I need the body of a sealed axis that shuttles a wafer pod over 2 m. A carriage runs inside on balls; its neck rises through a 40 mm slot, covered by a 50 mm steel strip at z 55 on 4 × 1.5 mm magnet strips. x counts from the axis's idler end, z from the mounting face.

- End blocks: the body fills x 11 to 2,322. M5 side screws at x 19.5 and 2,312, z 25, hold plugs against 1 kN bumper blows. The drive block takes four M4 at y ±32.5, z 5 and 51, and two 3 mm dowels at y ±20, z 3.5.
- Raceways: 5 mm thick, 8 mm high in front, 8.75 behind; undersides at z 10, backs at y ±30.
- Frame: M5 from below at y ±33, every 200 mm from x 200; 4 mm pins at x 300 and 2,100, y −15.
- Suction: G1/8 at x 38 and 2,284, z 25, −y side.
- Belt tensioner: two M4 from inside, through the floor at x 42, y ±8.
- Sensors: brackets on DIN 562 M3 nuts in a slot at z 40, +y side.

We build 600 a year. Only our portal mill takes this length, so spare it.

The body must be long, straight and sealed, yet quick on the portal mill. Extruding it in 6063-T6 gives the whole section at once. The mill then finishes feet, raceway seats, plug lands and strip seats in long passes with ganged cutters.

Each raceway is held without screws. A 2.25 mm lip is rolled down on its sloping top, about 0.7 mm lower at the edge than at the root, so the raceway cannot come out sideways.

The 7 mm floor is too thin for 9 mm of blind M5 thread, so the side walls stand over the frame's two rows of screws, which then open no leak. Near the top, the walls thicken inward from y 31.5 to y 28; otherwise the drive block's upper M4 threads, which reach y 30.5, would break through.

Magnet grooves 1.6 mm deep sink the magnets by 0.1 mm, so the strip rests on aluminium. One frame pin gets a round hole, the other a 7 mm slot that takes up pitch error.

The model, in build123d:

```python
"""Base."""

from build123d import *

PITCHES = {2.5: 0.45, 3: 0.5, 4: 0.7, 5: 0.8, 6: 1, 8: 1, 12: 1}  # M8 and M12 are fine threads
CLEARANCE = {2.5: 2.7, 3: 3.4, 4: 4.5, 5: 5.5, 6: 6.6}
SUNK_HEAD = 2.24  # ISO 10642, in thread diameters
POINT = 0.3  # a drill's point, in diameters
PRESS = 0.02
EDGE_R, CORNER_R = 0.5, 1  # edges of sections; corners of sections and blanks
BREAK_THROUGH = 2  # how far a cut runs on past a wall
LENGTH, WIDTH, HEIGHT = 2400, 75, 56
SIDE = WIDTH / 2
CAP_T = 11
BLOCK_L = 78
BASE_END = LENGTH - BLOCK_L
BASE_L = BASE_END - CAP_T
SHOULDER_R, FOOT_R = 4, 1
BAND_Y, BAND_Z = 36, (12, 14.5, 33.5, 35)
T_SLOT_Z, T_SLOT_MOUTH, T_SLOT_W, T_SLOT_FLOOR, T_SLOT_R = 40, 3.3, 6, 33.4, 0.8  # takes DIN 562 M3 nuts
FLOOR, WALL_Y, LEDGE_Y, LEDGE_Z, LIP_Z, SLOT_Y = 7, 31.5, 25.5, 21, 51.5, 20
HAUNCH_Y, HAUNCH_Z = 28, 45  # metal round the upper tie screws
RELIEF_Y, RELIEF = 9, 0.5
MOUNT_PITCH, MOUNT_Y, MOUNT_THREAD = 200, 33, 9  # two rows of blind M5 under the side walls
MOUNT_HOLES = [(x, y, 0) for x in range(MOUNT_PITCH, LENGTH, MOUNT_PITCH) for y in (-MOUNT_Y, MOUNT_Y)]
MOUNT_DOWEL_D, MOUNT_DOWEL_SINK, MOUNT_SLOT_L = 4, 4.5, 7  # a hole and a slot, H7, for the two pins of the host's frame
MOUNT_DOWEL, MOUNT_SLOT = ((x, -15, 0) for x in (1.5 * MOUNT_PITCH, LENGTH - 1.5 * MOUNT_PITCH))
TIE_HOLES = [(y, z) for y in (-32.5, 32.5) for z in (5, 51)]
TIE_THREAD = 14
BLOCK_DOWELS, BLOCK_DOWEL_D, BLOCK_DOWEL_L = [(y, FLOOR / 2) for y in (-20, 20)], 3, 10
BLOCK_DOWEL_SINK = BLOCK_DOWEL_L / 2 + 1
PLUG_L = 17
PLUG_XS = (CAP_T + PLUG_L, BASE_END - PLUG_L)  # the inner faces of the idler block and the stop block
PORT_Z = 25
PORT_XS = (38, 2284)
PORT_D = 9.73
SIDE_SCREW_XS = (19.5, 2312)
STRIP_Z, STRIP_SEAT_Y = 55, 26.5
MAGNET_Y = 23
MAGNET_T = 1.5
MAGNET_SEAT_W = 4.1
MAGNET_SINK = 0.1
MAGNET_Z = STRIP_Z - MAGNET_SINK - MAGNET_T
NOTCH_R, NOTCH_Z = 2, LIP_Z - 1
LIP_X = (PLUG_XS[0] + NOTCH_R, PLUG_XS[1] - NOTCH_R)
BALL_Y = 24.5
BALL_Z = 14
RACE_GAP = 0.5
RACE_T = 5
RACE_H = 8
RACE_RISE = 0.75
RACE_BACK = BALL_Y + RACE_GAP + RACE_T
LIP_DROP = RACE_RISE * (RACE_BACK - LEDGE_Y) / RACE_T  # how far the base's lip is rolled down on the raceway
IDLER_X = 74
YOKE_LOCK_X = -32
YOKE_LOCK_Y = 8
X, Y, Z = Vector(1, 0, 0), Vector(0, 1, 0), Vector(0, 0, 1)
ON_FACE = (Align.CENTER, Align.CENTER, Align.MIN)
BOTH = (-1, 1)


def facing(at, way):
    """A place whose z axis points that way."""
    return Plane(origin=at, z_dir=way, x_dir=Y if abs(way.X) else X).location


def across(x):
    """The sketch plane at x; it is drawn on in (y, z)."""
    return Plane.YZ.offset(x)


def about(half, middle=0):
    return middle - half, middle + half


def holes(places, way, d, depth, counterbore=None, countersink=None):
    """Holes that enter at the places and run that way; counterbore is (diameter, depth)."""
    with Locations(*[facing(at, way) for at in places]):
        Cylinder(d / 2, depth, align=ON_FACE, mode=Mode.SUBTRACT)
        if counterbore:
            Cylinder(counterbore[0] / 2, counterbore[1], align=ON_FACE, mode=Mode.SUBTRACT)
        if countersink:
            Cone(countersink / 2, d / 2, (countersink - d) / 2, align=ON_FACE, mode=Mode.SUBTRACT)


def core_d(d):
    return round(d - PITCHES[d], 2)


def core_depth(d, thread):
    return round(thread + 3 * PITCHES[d], 2)


def stepped(places, way, d, depth, pilot, floor):
    """Blind holes, with the pilot drill's run-out and point under them."""
    hole = turned([(0, 0), (d / 2, 0), (d / 2, depth), (pilot / 2, depth), (pilot / 2, floor), (0, floor + POINT * pilot)])
    with Locations(*[facing(at, way) for at in places]):
        add(hole, mode=Mode.SUBTRACT)


def tapped(places, way, d, depth, drill_depth=None):
    stepped(places, way, d, depth, core_d(d), drill_depth or core_depth(d, depth))


def symmetric(corners):
    """The corners, completed about u = 0."""
    return [*corners, *[(-c[0], *c[1:]) for c in reversed(corners)]]


def outline(corners, mirrored=False):
    """A face through corners (u, v) or (u, v, radius)."""
    if mirrored:
        corners = symmetric(corners)
    face = Face(Wire.make_polygon([c[:2] for c in corners]))
    for u, v, radius in (c for c in corners if len(c) == 3):
        face = face.fillet_2d(radius, [face.vertices().sort_by_distance((u, v))[0]])
    return face if face.normal_at().Z > 0 else -face


def turned(corners):
    """A solid of revolution about z through corners (r, z)."""
    with BuildPart() as piece:
        with BuildSketch(Plane.XZ):
            add(outline(corners))
        revolve(axis=Axis.Z)
    return piece.part


def raceway_seat(drop=0):
    """A base raceway's seat, in (y, z), from above, under a lip that is rolled down so far."""
    floor, roof = BALL_Z - RACE_H / 2, BALL_Z + RACE_H / 2 + RACE_RISE
    return [(LEDGE_Y, roof - drop), (RACE_BACK, roof), (RACE_BACK, floor), (LEDGE_Y, floor)]


def strip_seat():
    """The strip's land with the magnet's groove, in (y, z), from outside."""
    inner, outer = about(MAGNET_SEAT_W / 2, MAGNET_Y)
    return [(STRIP_SEAT_Y, HEIGHT), (STRIP_SEAT_Y, STRIP_Z), (outer, STRIP_Z), (outer, MAGNET_Z), (inner, MAGNET_Z), (inner, STRIP_Z)]


drop = LIP_DROP

lip_low, lip_high = about(T_SLOT_MOUTH / 2, T_SLOT_Z)
nut_low, nut_high = about(T_SLOT_W / 2, T_SLOT_Z)
outside = [(RELIEF_Y, RELIEF), (RELIEF_Y + RELIEF, 0), (SIDE, 0, FOOT_R), (SIDE, BAND_Z[0]), (BAND_Y, BAND_Z[1]), (BAND_Y, BAND_Z[2]), (SIDE, BAND_Z[3])]
t_slot = [(SIDE, lip_low, T_SLOT_R), (BAND_Y, lip_low), (BAND_Y, nut_low), (T_SLOT_FLOOR, nut_low),
          (T_SLOT_FLOOR, nut_high), (BAND_Y, nut_high), (BAND_Y, lip_high), (SIDE, lip_high, T_SLOT_R)]
top = [(SIDE, HEIGHT, SHOULDER_R), *strip_seat(), (SLOT_Y, STRIP_Z), (SLOT_Y, LIP_Z, EDGE_R)]
inside = [(HAUNCH_Y, LIP_Z, CORNER_R), (HAUNCH_Y, HAUNCH_Z + WALL_Y - HAUNCH_Y), (WALL_Y, HAUNCH_Z), (WALL_Y, LEDGE_Z), (RACE_BACK, LEDGE_Z),
          (LEDGE_Y, LEDGE_Z - drop), *raceway_seat(drop), (LEDGE_Y, FLOOR, EDGE_R)]
with BuildPart() as base:
    with BuildSketch(across(CAP_T)):
        add(outline(outside + t_slot + top + inside, mirrored=True))
    extrude(amount=BASE_L)
    with BuildSketch(Plane.XY.offset(NOTCH_Z)):  # the end blocks come up under the strip
        for end, lip in zip((CAP_T, BASE_END), LIP_X):
            with Locations((end, 0)):
                RectangleRounded(2 * abs(lip - end), 2 * STRIP_SEAT_Y, NOTCH_R)
    extrude(amount=HEIGHT, mode=Mode.SUBTRACT)
    holes([(x, -BAND_Y, PORT_Z) for x in PORT_XS], Y, PORT_D, BAND_Y - WALL_Y + BREAK_THROUGH)
    for s in BOTH:
        holes([(x, s * BAND_Y, PORT_Z) for x in SIDE_SCREW_XS], -s * Y, CLEARANCE[5], BAND_Y - WALL_Y, countersink=5 * SUNK_HEAD)
    tapped(MOUNT_HOLES, Z, 5, MOUNT_THREAD)
    holes([MOUNT_DOWEL], Z, MOUNT_DOWEL_D, MOUNT_DOWEL_SINK)
    with BuildSketch():
        with Locations(MOUNT_SLOT):
            SlotOverall(MOUNT_SLOT_L, MOUNT_DOWEL_D)
    extrude(amount=MOUNT_DOWEL_SINK, mode=Mode.SUBTRACT)
    holes([(IDLER_X + YOKE_LOCK_X, s * YOKE_LOCK_Y, 0) for s in BOTH], Z, 4, FLOOR)
    tapped([(BASE_END, *at) for at in TIE_HOLES], -X, 4, TIE_THREAD)
    holes([(BASE_END, *at) for at in BLOCK_DOWELS], -X, BLOCK_DOWEL_D - PRESS, BLOCK_DOWEL_SINK)

result = base.part
```
